When a 13 kg unicycle tips over backward, the tail of its saddle lands first, and this part must take the knock in place of the cushion's cover. From the seat post's axis and the saddle's zero level, the cushion's edge above it runs from 80 mm high at 145 mm aft through 61 mm at 101 mm, then steeply down to 44 mm at 93 mm aft, and the cushion is 74 mm wide at 130 mm aft and 110 mm at 100 mm; inside lies a rigid pan, 62 mm wide and 54 mm high at 124 mm aft, 96 mm wide and 49.5 mm high at 100 mm, with two 9.3 mm wells, their floors 48 mm high, at 106 mm aft, 13 mm to each side, where 4.2 x 19 mm tapping screws come up from 40.5 mm. It must be replaceable; 1,000 a year.

Scrapes and blows call for a tough plastic that gives way and recovers, so I choose polypropylene. The shape is a curved shell with bosses, which suits injection moulding. The mould parts along the lower edge.

The shell follows the cushion's outline but stands 1 mm proud of it, so the ground meets plastic before the sewn cover. Walls are 3 mm. It stays 0.4 mm clear of the pan, so moulding tolerances can't keep it from seating.

Two bosses, 8.5 mm at the foot, reach down into the pan's wells and locate the part. The screws enter from below, where they don't show. With them out, a worn bumper can be eased off by pressing the cushion up about 3 mm. They bite 11.5 mm into cored pilots 12.6 mm deep, so they can't bottom before they are tight. The bosses widen upward for draft. The lower edge is a straight line, rising toward the tail.

CAD program (build123d, mm):

```python
"""Bumper."""

import functools
import math
from bisect import bisect
from itertools import accumulate
from build123d import *

SIDES = (-1, 1)  # right, left
HOOD_WALL = 3
HOOD_PLAY = 0.4
PAD_ROWS = [(-137, 16, 36, 48, 3), (-134, 27, 35, 62, 3), (-130, 37, 33, 82, 3), (-125, 43, 31, 92, 3), (-119, 48, 27, 95, 3), (-100, 55, 18, 92, 3), (-80, 56, 8, 89, 3),
            (-55, 50, -4, 86, 3), (-25, 41, -11, 82, 3), (5, 36, -12, 79, 3), (25, 35, -11, 78, 3), (45, 35, -7, 80, 3), (70, 37, 2, 87, 3), (98, 41, 14, 98, 3),
            (120, 44, 24, 107, 3), (138, 45, 32, 111, 3), (150, 43, 38, 112, 3), (159, 39, 43, 109, 3), (165, 33, 47, 100, 3), (170, 22, 50, 78, 3)]
BASE_ROWS = [(-124, 31, 28, 54, 4), (-112, 42, 23, 51.5, 4), (-100, 48, 17, 49.5, 4), (-80, 50, 7, 46, 4), (-58, 45, -4, 39, 4.5), (-40, 39, -9, 36.5, 5), (-20, 34, -12, 36.5, 5),
             (10, 30, -13, 36.5, 5), (40, 29, -9, 36.5, 5), (70, 29, 1, 47, 5), (106, 27, 17, 57, 5), (134, 27, 30, 65, 5), (164, 25, 45, 72, 5)]  # a pan that follows the pad's outline
PAD_EDGE = [(-91.5, 28), (-64, 13), (-34, 0), (-5, -3), (30, -2), (62, 9), (104, 27), (120, 39), (136, 53)]  # the cushion's lower edge, forward of the bumper
PAD_TAIL = [(-145, 80), (-130, 74), (-117, 68), (-101, 61), (-95.5, 54), (-93, 44)]  # edge over the bumper
BUMPER_PROUD, BUMPER_EDGE = 1, [(-150, 54), (-88, 19)]
BUMPER_SCREWS = [(-106, 13, 40.5, 48)]
BUMPER_PILOTS = (12.6,)
TAPPING_PILOT_D = 3.3
BOSS_D = 8.5


def arch(x, half, foot, crown, n):
    """The section at x: a full arch on a flat foot, leaning in by the draft."""
    high, lean = crown - foot, math.tan(math.radians(2)) * (crown - foot)
    turns = [k * math.pi / 400 for k in range(401)]
    rise = [math.sin(t) ** (2 / n) if 0 < k < 400 else 0 for k, t in enumerate(turns)]
    fine = [Vector(x, (half - lean * r) * math.copysign(abs(math.cos(t)) ** (2 / n), math.cos(t)), foot + high * r) for t, r in zip(turns, rise)]
    run = [0, *accumulate((b - a).length for a, b in zip(fine, fine[1:]))]
    spots = [(bisect(run, s := run[-1] * k / 12) - 1, s) for k in range(1, 12)]
    points = [fine[0], *(fine[i] + (fine[i + 1] - fine[i]) * ((s - run[i]) / (run[i + 1] - run[i])) for i, s in spots), fine[-1]]
    ways = [Vector(0, -lean, way * high).normalized() * (run[-1] / 12) for way in (1, -1)]
    return Wire([Edge.make_spline(points, ways, parameters=list(range(13)), scale=False), Edge.make_line(fine[-1], fine[0])])


def even(rows, count=34):
    """Rows at even steps, on curves through the given ones that never overshoot them."""
    steps = [math.hypot(b[0] - a[0], max(abs(b[1] - a[1]), abs(b[3] - a[3]))) for a, b in zip(rows, rows[1:])]
    rates = [[(v - u) / h for u, v in zip(a, b)] for a, b, h in zip(rows, rows[1:], steps)]
    slopes = [rates[0], *([2 * p * q / (p + q) if p * q > 0 else 0 for p, q in zip(a, b)] for a, b in zip(rates, rates[1:])), rates[-1]]
    out = []
    for i in range(count):
        s, k = i * sum(steps) / (count - 1), 0
        while k < len(steps) - 1 and s > steps[k]:
            s, k = s - steps[k], k + 1
        t, h = s / steps[k], steps[k]
        out.append([(1 + 2 * t) * (1 - t) ** 2 * a + t * (1 - t) ** 2 * h * p + t * t * (3 - 2 * t) * b + t * t * (t - 1) * h * q for a, b, p, q in zip(rows[k], rows[k + 1], slopes[k], slopes[k + 1])])
    return out


def dome(rows, wall=0, count=34):
    """A smooth body through the rows; with a wall, the surface so far inside it."""
    rows, sections = even(rows, count), []
    for k, (x, half, foot, crown, n) in enumerate(rows):
        a, b = rows[max(k - 1, 0)], rows[min(k + 1, count - 1)]
        widen, climb = (b[1] - a[1]) / (b[0] - a[0]), (b[3] - a[3]) / (b[0] - a[0])
        shift = wall * math.sin(math.atan((widen + climb) / 2))
        sections.append(arch(x + shift, half - wall * math.hypot(1, widen) + widen * shift, foot - wall / 2, crown - wall * math.hypot(1, climb) + climb * shift, n))
    return Solid.make_loft(sections)


@functools.cache
def pad_body(wall=0):
    return dome(PAD_ROWS, wall)


def hood(rows, wall, count):
    """A dome with draft on both ends."""
    (x0, _, z0, *_), (x1, _, z1, *_), lean = rows[0], rows[-1], math.tan(math.radians(2))
    with BuildPart() as body:
        with BuildSketch(Plane.XZ):
            Polygon((x0 + wall - (z0 + 20) * lean + 0.3, -20), (x1 - wall + (z1 + 20) * lean - 0.3, -20), (x1 - wall - (120 - z1) * lean - 0.3, 120), (x0 + wall + (120 - z0) * lean + 0.3, 120), align=None)
        extrude(amount=60, both=True)
        add(dome(rows, wall, count), mode=Mode.INTERSECT)
    return body.part


@functools.cache
def pan_body(wall=0):
    return hood(BASE_ROWS, wall, 26)


def across(curves, to, width=200):
    """What lies between a chain of curves in the side view and the height 'to'."""
    with BuildPart() as slab:
        with BuildSketch(Plane.XZ):
            with BuildLine():
                for points in curves:
                    Spline(*points) if len(points) > 2 else Line(*points)
                first, last = curves[0][0], curves[-1][-1]
                Polyline(last, (last[0], to), (first[0], to), first)
            make_face()
        extrude(amount=width / 2, both=True)
    return slab.part


def pin(d, low, high, draft=1):
    """A drafted round from low to high that is d across at its foot; a negative draft widens it upward."""
    return Solid.make_cone(d / 2, d / 2 - (high - low) * math.tan(math.radians(draft)), high - low, Plane.XY.offset(low))


def both_sides(screws):
    return [(x, side * y, seat, foot) for x, y, seat, foot in screws for side in SIDES]


def hood_bosses(screws, top):
    return [Pos(x, y) * pin(BOSS_D, foot, top, -1) for x, y, seat, foot in both_sides(screws)]


def hood_pilots(screws, depths):
    return [Pos(x, side * y) * pin(TAPPING_PILOT_D + 0.15, foot, foot + depth, 0.7) for (x, y, seat, foot), depth in zip(screws, depths) for side in SIDES]


def under_tail(wall):
    """The room under the pad's tail, a wall's thickness in from its edge."""
    tail = [(x - wall * k / (len(PAD_TAIL) - 1), z - wall * 1.1) for k, (x, z) in enumerate(PAD_TAIL)]
    return across([tail, [tail[-1], (PAD_EDGE[0][0] - wall, 10)]], 0)


@functools.cache
def bumper_body():
    with BuildPart() as body:
        add(pad_body(-BUMPER_PROUD))
        add(under_tail(0.3), mode=Mode.INTERSECT)
    return body.part


@functools.cache
def bumper_room():
    with BuildPart() as room:
        add(pad_body(HOOD_WALL - BUMPER_PROUD))
        add(under_tail(HOOD_WALL), mode=Mode.INTERSECT)
        add(pan_body(-HOOD_PLAY))
        add(hood_bosses(BUMPER_SCREWS, 80), mode=Mode.SUBTRACT)
    return room.part


with BuildPart() as bumper:
    add(bumper_body())
    add(bumper_room(), mode=Mode.SUBTRACT)
    add(across([BUMPER_EDGE], -50), mode=Mode.SUBTRACT)
    add(hood_pilots(BUMPER_SCREWS, BUMPER_PILOTS), mode=Mode.SUBTRACT)

result = bumper.part
```
